Mating sizes for the piece that closes an LC plug, in mm back from the plug's front:

- Housing, ends at 16.5: bore 3.1 at 5.6, widening to 3.29 at the end. Top slit from 10, 1.6 wide, widening to 1.71. Side windows 13.5 to 15.2, 2.0 high, centred 0.3 above the axis.
- Spring, 2.9 outside, seats at 11.0. The ferrule's 1.9 stem ends at 10.1 and must stop after 0.9; a 1.4 tube round the fibre reaches 3 further.
- Brass crimp post, 16.6 to 25.6, bore 1.6: 2.3 diameter to 18.6, then 2.9 to 21.6, with a 2.5 groove at 19.6 to 20.6.
- Duplex clip: hooks under a 4.47 square at 18.3 to 21.6. Its central rib, 2.55 wide, lies between two plugs at 6.25 pitch, from 16.55 to 18.25.

Loads: 44 N back, 20 N sideways at 25.3. V-0. 200,000 a year.

Side load decides the material: 20 N x 8.8 bends the spigot where it leaves the housing, at about 56 MPa. PBT-GF30 V0 is stiff and strong enough, and can be moulded straight round the post, whose groove then locks it. A pin from the front carries the post and forms the 1.6 bore.

The spigot follows the housing's tapered bore with 0.05 play on the diameter. It starts at 11.0, where it seats the spring and stops the stem. A key fills the top slit, prevents rotation and reaches a little way over the spring.

Two ramped barbs, 3.9 across and 1.8 high, snap into the windows. They sit 0.3 high, toward the slit, where the housing opens most.

Behind the housing a 3.6 wide neck takes the clip's rib. The 4.47 square follows, rounded at the top but sharp at the lower corners, to give the hooks a full ledge.

The model, in OpenSCAD:

```openscad
/* LC rear body. */

$fn = 96;
eps = 0.01;

DRAFT = 0.5;
PLAY = 0.1;
LC_SQUARE = 4.47;
LC_CORNER = 0.4;
LC_L = 16.5;
LC_BORE = 3.1;
LC_SOCKET_END = 5.6;
LC_BODY_X = [11, 21.6];
LC_BODY_BORE = 1.6;
LC_NECK_W = 3.6;
LC_NECK_END = 18.3;
LC_BARB_D = 3.9;
LC_BARB_H = 1.8;
LC_BARB_Z = 0.3;
LC_BARB_X = [13.6, 15.2];
LC_SLIT_X = 10;
LC_SLIT_W = 1.6;
LC_POST_X = 16.6;
LC_PILOT_D = 2.3;
LC_ANCHOR_X = 18.6;
LC_ANCHOR_D = 2.9;
LC_GROOVE_X = [19.6, 20.6];
LC_GROOVE_D = 2.5;

front = LC_BODY_X[0];
back = LC_BODY_X[1];

// Revolves an outline of [x, diameter] about the plug's axis.
module turned(outline)
    rotate([0, 90, 0])
        rotate_extrude()
            polygon([for (p = outline) [p[1] / 2, p[0]]]);

// A cylinder or cone on the plug's axis.
module rod(x0, x1, d, d1 = undef)
    turned([[x0, 0], [x1, 0], [x1, is_undef(d1) ? d : d1], [x0, d]]);

// A box from x0 to x1, centred on y and z.
module block(x0, x1, w, h)
    translate([x0, -w / 2, -h / 2])
        cube([x1 - x0, w, h]);

// The corners of a plan that has the given [x, width] steps.
function mirrored(widths) = concat(
    [for (s = widths) [s[0], -s[1] / 2]],
    [for (i = [len(widths) - 1 : -1 : 0]) [widths[i][0], widths[i][1] / 2]]
);

// A core's size after a length of draft.
function opened(size, length) = size + 2 * length * tan(DRAFT);

// The housing's rear bore at x.
function lc_bore(x) = opened(LC_BORE, x - LC_SOCKET_END);

// The rear body's key, which fills the slit in the housing's top.
module lc_slit(x, width) {
    r = width / 3;
    end = LC_L + width;  // its rounded rear end is buried in the neck
    linear_extrude(LC_SQUARE / 2)
        offset(r = r)
            offset(delta = -r)
                polygon(mirrored([[x, width], [end, opened(width, end - x)]]));
}

// Knurled on both sides of the groove, where the rear body is moulded round it.
module make_lc_post()
    turned([
        [LC_POST_X, 0], [back + eps, 0], [back + eps, LC_ANCHOR_D],
        [LC_GROOVE_X[1], LC_ANCHOR_D], [LC_GROOVE_X[1], LC_GROOVE_D],
        [LC_GROOVE_X[0], LC_GROOVE_D], [LC_GROOVE_X[0], LC_ANCHOR_D],
        [LC_ANCHOR_X, LC_ANCHOR_D], [LC_ANCHOR_X, LC_PILOT_D],
        [LC_POST_X, LC_PILOT_D]
    ]);

module barbs()
    intersection() {
        turned([
            [LC_BARB_X[0], 0], [LC_BARB_X[1], 0], [LC_BARB_X[1], LC_BARB_D],
            [LC_BARB_X[1] - 0.3, LC_BARB_D], [LC_BARB_X[0], LC_BORE - 2 * LC_BARB_Z]
        ]);
        block(front, back, LC_SQUARE, LC_BARB_H);
    }

// its lower corners are square, for the clip's hooks
module section()
    translate([LC_NECK_END, 0, 0])
        rotate([90, 0, 90])
            linear_extrude(back - LC_NECK_END)
                hull() {
                    translate([-LC_SQUARE / 2, -LC_SQUARE / 2])
                        square([LC_SQUARE, LC_SQUARE / 2]);
                    for (side = [-1, 1])
                        translate([side * (LC_SQUARE / 2 - LC_CORNER), LC_SQUARE / 2 - LC_CORNER])
                            circle(r = LC_CORNER);
                }

module body()
    difference() {
        union() {
            rod(front, LC_L, lc_bore(front) - PLAY / 2, lc_bore(LC_L) - PLAY / 2);
            translate([0, 0, LC_BARB_Z])  // toward the housing's slit, where it opens most
                barbs();
            difference() {
                lc_slit(LC_SLIT_X + PLAY, LC_SLIT_W - PLAY / 2);
                rod(LC_SLIT_X, front, lc_bore(front));  // the key's tip reaches over the spring
            }
            block(LC_L, LC_NECK_END, LC_NECK_W, LC_SQUARE);
            section();
        }
        rod(front - eps, back + eps, LC_BODY_BORE);
        make_lc_post();
    }

body();
```
